A hand-operated clamp pulls a 35 mm carbon tube against a flat seat. Design the hinged piece that reaches round the tube and presses on it. Datum: the tube's axis, x toward the seat, y up; mm.

1. It turns on a 4 mm pin at (12, -25), in a fork 8.2 wide.
2. It presses on the tube's far side through a rubber liner 1.5 thick, with about 860 N, and must yield with the liner by about 0.6 to do so.
3. A cam turns about (-15, 27.5) and sweeps a radius of 8. It pushes toward +x on the head of an M4 adjusting screw at y = 27.5. This part holds the screw and its lock nut, whose seat is at x = -1.6.
4. The shut lever rests on this part's back, at radius 24. A bridge above limits it to y = 31.5.
5. Outdoors, opened on every trip. 400 a year.

Here the part is lever and spring in one, so it needs high strength at a modest stiffness: 7075-T6, milled flat in profile and anodised.

Moments about the pin give a cam force of 860 x 25 / 52.5 = 410 N. With the tube's push spread over an 80 degree arc, the bending at the front is about 8 N m. The bow there is 8 mm wide and 5.5 mm thick, which gives about 200 MPa, well inside the alloy's strength and enough to let it flex.

The liner's bed has a 19 mm radius and is offset by 0.6 mm, so it lies true on the tube after the strap has sprung. At the top a nose 7.6 mm thick carries the M4 thread, nearly two diameters long. The profile is cut back to 8.3 mm around the cam's pivot for free turning.

The model, in OpenSCAD:

```openscad
// Clamp strap.

$fn = 192;

PIN_D = 4;
BOOM_D = 35;
STRAP_W = 8;
STRAP_T = 6.5;
LUG_R = 4.5;
LINER_T = 1.5;
PRELOAD = 0.6;
STRAP_PIN = [12, -25];
CAM_PIN = [-15, 27.5];
CAM_R = 6;
CAM_THROW = 2;
NOSE_YS = [-1.6, 6];
NOSE_TOP = 31.5;
NECK_Z = 23.2;
NECK_R = 0.8;
eps = 0.01;

function polar(r, angle, centre = [0, 0]) = centre + r * [cos(angle), sin(angle)];

// Where a line from the point touches the circle.
function tangent(point, r, side, centre = [0, 0]) =
    let (d = point - centre)
    polar(r, atan2(d.y, d.x) + side * atan2(sqrt(d * d - r * r), r), centre);

STRAP_ANGLE = atan2(STRAP_PIN.y, STRAP_PIN.x);
STRAP_BED = BOOM_D / 2 + LINER_T;
BED_CENTRE = polar(PRELOAD, STRAP_ANGLE + 90);  // the bed lies where the cam has swung it

r = BOOM_D / 2;
back = BOOM_D / 2 + STRAP_T;
face_y = NOSE_YS[0];
tip_y = NOSE_YS[1];
heel = polar(r, STRAP_ANGLE);

module disc(r, at = [0, 0]) {
    translate(at) circle(r);
}

module band() {
    difference() {
        disc(back);
        polygon([[0, 0], [0, 2 * r], [2 * r, 2 * r], [2 * r, 0], polar(2 * r, STRAP_ANGLE)]);
        translate([CAM_PIN.x, NECK_Z]) square([face_y - CAM_PIN.x, NOSE_TOP - NECK_Z]);
        disc(CAM_R + CAM_THROW + 0.3, CAM_PIN);
    }
}

module nose() {
    polygon([
        [face_y, STRAP_BED], [tip_y, STRAP_BED + 2.5], [tip_y, NOSE_TOP],
        [face_y + 0.6, NOSE_TOP], [face_y, NOSE_TOP - 0.6]
    ]);
}

module lug() {
    polygon([
        heel, [0, -back],
        tangent([0, -back], LUG_R - 0.2, 1, STRAP_PIN),
        STRAP_PIN,
        tangent(heel, LUG_R - 0.2, -1, STRAP_PIN)
    ]);
    disc(LUG_R - 0.2, STRAP_PIN);
}

// Inner fillet where the nose rises from the neck.
module neck_fillet() {
    difference() {
        translate([face_y - NECK_R, NECK_Z - eps]) square(NECK_R + eps);
        disc(NECK_R, [face_y - NECK_R, NECK_Z + NECK_R]);
    }
}

module face() {
    difference() {
        union() {
            band();
            nose();
            lug();
            neck_fillet();
        }
        disc(STRAP_BED, BED_CENTRE);
        disc(PIN_D / 2, STRAP_PIN);
    }
}

difference() {
    linear_extrude(STRAP_W, center = true) face();
    translate([face_y - eps, CAM_PIN.y, 0])
        rotate([0, 90, 0])
            cylinder(d = 4, h = tip_y - face_y + 2 * eps);
}
```
